- Carries 2.5 A at 120 V from a fixed wire to a turning brass pin, in the swivel of an appliance cord.
- Datum: the pin's axis, and the rear face of an insulating holder 3 mm thick that is moulded round the pickup.
- In the holder the pickup lies parallel to the axis, 3.1 mm from it.
- The pin is 2.5 mm across and bare for 10 mm behind the holder. It turns without end and can shift 0.5 mm lengthways.
- The wire is soldered on in front of the holder, where about 3.5 mm is free.
- Contact must hold in every position, with a force near 1 N so that the cord still turns easily.
- Yearly need: 200,000.

A sprung strip pressing on the pin's side keeps contact while the pin turns and slides. Phosphor bronze conducts, springs and solders well, and a progressive die makes the strip complete.

It is 5 mm wide and 0.2 mm thick. Just behind the holder it bends 20° toward the pin, runs 6 mm and turns back by 45°. It therefore touches with the smooth outside of a 1.5 mm bend, 7.7 mm behind the holder, well inside the bare length even when the pin shifts.

Free, it would reach 0.5 mm into the pin. The force is 3 × 110,000 × 0.00333/7.7³ × 0.5 = 1.2 N, and the stress at the holder 1.2 × 7.7/0.033 = 280 MPa, which hard bronze bears.

The straight front end passes through the holder and has a 1.5 mm hole for soldering the wire.

The model, in CadQuery:

```python
"""Pin pickup.

The origin is the middle of the strip's front end, and x runs to the rear.
The holder's rear face is at x = 6.5, and the pin's axis at z = -3.1.
"""

from math import cos, radians, sin
import cadquery as cq

PICKUP_W = 5
PICKUP_HOLE = (1.6, 1.5)
PICKUP_R = 1.5
PIN_PICKUP = ([7.5, -20, 6, 45, 1], 0.2)


def leaf(run, thickness, radius, width):
    """Bent strip that starts at the origin along +x: straight, bend, straight..."""
    x, z, heading = run[0], 0, 0
    stations = [(0, 0, 0), (x, z, heading)]
    for angle, length in zip(run[1::2], run[2::2]):
        turn = radians(angle)
        chord = 2 * (radius + thickness / 2) * sin(abs(turn) / 4)
        # middle and end of the bend
        for _ in range(2):
            x += chord * cos(heading + turn / 4)
            z += chord * sin(heading + turn / 4)
            heading += turn / 2
            stations.append((x, z, heading))
        x += length * cos(heading)
        z += length * sin(heading)
        stations.append((x, z, heading))

    t = thickness / 2
    top = [(x - t * sin(a), z + t * cos(a)) for x, z, a in stations]
    bottom = [(x + t * sin(a), z - t * cos(a)) for x, z, a in reversed(stations)]

    view = cq.Workplane("XZ", origin=(0, width / 2, 0)).moveTo(*top[0])
    for edge in (top, bottom):
        if edge is bottom:
            view = view.lineTo(*edge[0])
        view = view.lineTo(*edge[1])
        for i in range(2, len(edge), 3):
            view = view.threePointArc(edge[i], edge[i + 1]).lineTo(*edge[i + 2])
    return view.close().extrude(width)


def pickup(run, thickness):
    hole = (
        cq.Workplane("XY", origin=(PICKUP_HOLE[0], 0, -1))
        .circle(PICKUP_HOLE[1] / 2)
        .extrude(2)
    )
    return leaf(run, thickness, PICKUP_R, PICKUP_W).cut(hole)


result = pickup(*PIN_PICKUP)
```
